This is the air cylinder of a robot gripper, 500 a year, at 7 bar without oil. Datum: rod axis, x = 0 at the front face, rear negative, z up; at most 65 mm square.

- Piston: 40 mm, 28 long, entering from the front; seal 40.6 mm when free. It moves 21.6 mm, its front ending at x -22.5.
- Gland: flange 44 × 2.92; spigot 40.93 mm to x -10, O-ring at -6.8; nose 25 mm to -22.5.
- Housing in front: M5 on a 42.5 mm square, 4 mm dowels at y ±23.5, z -12.5.
- Robot plate behind: 1/4-20 on a 37 mm square, 4 mm dowels at y, z (21.7, 9) and (-21.7, -9); a label 25.4 × 0.5 at its centre.
- Switch rail on the -y side: M3 at x -6.8 and -72.8, entering 4.3 mm. Switches beside it read a magnet moving from x -63 to -41.5.
- Hoses on top: 1/8 NPT fittings; our taps are parallel.

A 55 mm square 6061-T6 extrusion, sawn to 78.5 mm, needs little beyond boring, drilling and light milling. It leaves 7.5 mm around the 40 mm bore. Hard anodising, then polishing, gives the unoiled seal its running surface.

The bore ends at 72.1 mm, exactly gland, stroke and piston, so the 6.4 mm end wall, 5.9 under the label, is the rear stop. The gland's 41 mm seat reaches back to x -22.5. The piston's 40.6 mm seal therefore passes the front port without touching it, then meets a 20° ramp into the bore.

Ports sit at x -15.8, beside the gland's nose, and at -66, near the closed end. Both are straight 1/8-27 NPSF threads, in which a tapered fitting wedges.

A 58 × 34 mm recess, 0.8 deep, brings the switches closer to the magnet; hoop stress there is about 0.7 × 20 / 6.7 = 2 MPa. The rail's holes are flat bottomed at 5.8 mm, because the front one has only 1.2 mm left over the gland's seat.

CAD program (build123d, mm):

```python
"""Cylinder body."""

from collections import namedtuple
from math import radians, tan
from build123d import *

DRILL_POINT = 140
Reamed = namedtuple("Reamed", "d depth drill drilled mouth point", defaults=[DRILL_POINT])
Tapped = namedtuple("Tapped", "d pitch depth drill drilled mouth point", defaults=[DRILL_POINT])
HALF_T = 27.5
PIVOT_Y = 34
TIE_PITCH = 42.5
CLOCK_Y, CLOCK_Z = 23.5, 12.5  # two dowels set the housing's lower half on the cylinder
CLOCK_TIGHT = Reamed(3.98, 10, 3.8, 11, 4.6)
JAW_TRAVEL, SHORT_ARM = 12.7, 20
RATIO = SHORT_ARM / PIVOT_Y
STROKE = JAW_TRAVEL / RATIO
CYL_L, CYL_W, CYL_R = 78.5, 2 * HALF_T, 3
PORT_X = (-66, -15.8)
PORT = Tapped(10, 0.941, 11.2, 8.7, 13.5, 10.6)
MOUNT_PITCH = 37
MOUNT_TAP = Tapped(6.35, 1.27, 12, 5.1, 15, 6.6)  # 1/4-20 UNC
LOCATOR_Y, LOCATOR_Z, LOCATOR = 21.7, 9, Reamed(4, 7, 3.8, 8, 4.8)  # for 4 mm dowels, H7
DISC_T = 0.5
DISC_RECESS_D = 26
RECESS_L, RECESS_W, RECESS_R, RECESS_DEPTH = 58, 34, 3.2, 0.8
BORE, GLAND_SEAT_D, FLANGE_SEAT_D, FLANGE_SEAT_DEPTH = 40, 41, 44.4, 3
LEAD_IN, SEAT_MOUTH = 20, 0.6  # ramps for the seals
TIE_TAP = Tapped(5, 0.8, 10, 4.2, 12.5, 5.5)
RAIL_X = -39.8
RAIL_PITCH = 66
RAIL_TAP = Tapped(3, 0.5, 5, 2.5, 5.8, 3.3, 180)  # flat bottomed, to spare the cylinder's wall
GLAND_L = 22.5
PISTON_L = 28
BORE_DEPTH = GLAND_L + STROKE + PISTON_L


def revolved(*outline):
    """A solid of revolution about z, from (radius, z) corners."""
    with BuildPart() as body:
        with BuildSketch(Plane.XZ):
            Polygon(*outline, align=None)
        revolve(axis=Axis.Z)
    return body.part


def blind(hole):
    """The room of a tapped or reamed hole that goes down from z = 0."""
    r, core = hole.d / 2, hole.drill / 2
    return revolved((0, 0), (hole.mouth / 2, 0), (r, r - hole.mouth / 2), (r, -hole.depth), (core, -hole.depth),
                    (core, -hole.drilled), (0, -hole.drilled - core * tan(radians(90 - hole.point / 2))))


def bore_outline():
    """(radius, z) from the front face down: flange seat, gland seat, ramp and bore."""
    seat, ramp = GLAND_SEAT_D / 2, 1 / tan(radians(LEAD_IN))
    return [(FLANGE_SEAT_D / 2, 0), (FLANGE_SEAT_D / 2, -FLANGE_SEAT_DEPTH), (seat + SEAT_MOUTH, -FLANGE_SEAT_DEPTH),
            (seat, -FLANGE_SEAT_DEPTH - SEAT_MOUTH * ramp), (seat, -GLAND_L), (BORE / 2, -GLAND_L - (seat - BORE / 2) * ramp),
            (BORE / 2, -BORE_DEPTH)]


rear = Plane((-CYL_L, 0, 0), x_dir=(0, 1, 0), z_dir=(-1, 0, 0))
side = Plane((RAIL_X, -CYL_W / 2, 0), x_dir=(1, 0, 0), z_dir=(0, -1, 0))
with BuildPart() as body:
    Box(CYL_L, CYL_W, CYL_W, align=(Align.MAX, Align.CENTER, Align.CENTER))
    fillet(body.edges().filter_by(lambda e: e.center().X < -1), CYL_R)
    with Locations(Plane.YZ):
        add(revolved((0, 0), *bore_outline(), (0, -BORE_DEPTH)), mode=Mode.SUBTRACT)
        with GridLocations(TIE_PITCH, TIE_PITCH, 2, 2):
            add(blind(TIE_TAP), mode=Mode.SUBTRACT)
        with Locations((-CLOCK_Y, -CLOCK_Z), (CLOCK_Y, -CLOCK_Z)):
            add(blind(CLOCK_TIGHT), mode=Mode.SUBTRACT)
    with Locations(rear):
        Cylinder(DISC_RECESS_D / 2, 2 * DISC_T, mode=Mode.SUBTRACT)
        with GridLocations(MOUNT_PITCH, MOUNT_PITCH, 2, 2):
            add(blind(MOUNT_TAP), mode=Mode.SUBTRACT)
        with Locations((LOCATOR_Y, -LOCATOR_Z), (-LOCATOR_Y, LOCATOR_Z)):
            add(blind(LOCATOR), mode=Mode.SUBTRACT)
    with Locations(*[(x, 0, CYL_W / 2) for x in PORT_X]):
        add(blind(PORT), mode=Mode.SUBTRACT)
    with BuildSketch(side):
        RectangleRounded(RECESS_L, RECESS_W, RECESS_R)
    extrude(amount=-RECESS_DEPTH, mode=Mode.SUBTRACT)
    with Locations(side):
        with GridLocations(RAIL_PITCH, 0, 2, 1):
            add(blind(RAIL_TAP), mode=Mode.SUBTRACT)

result = body.part
```
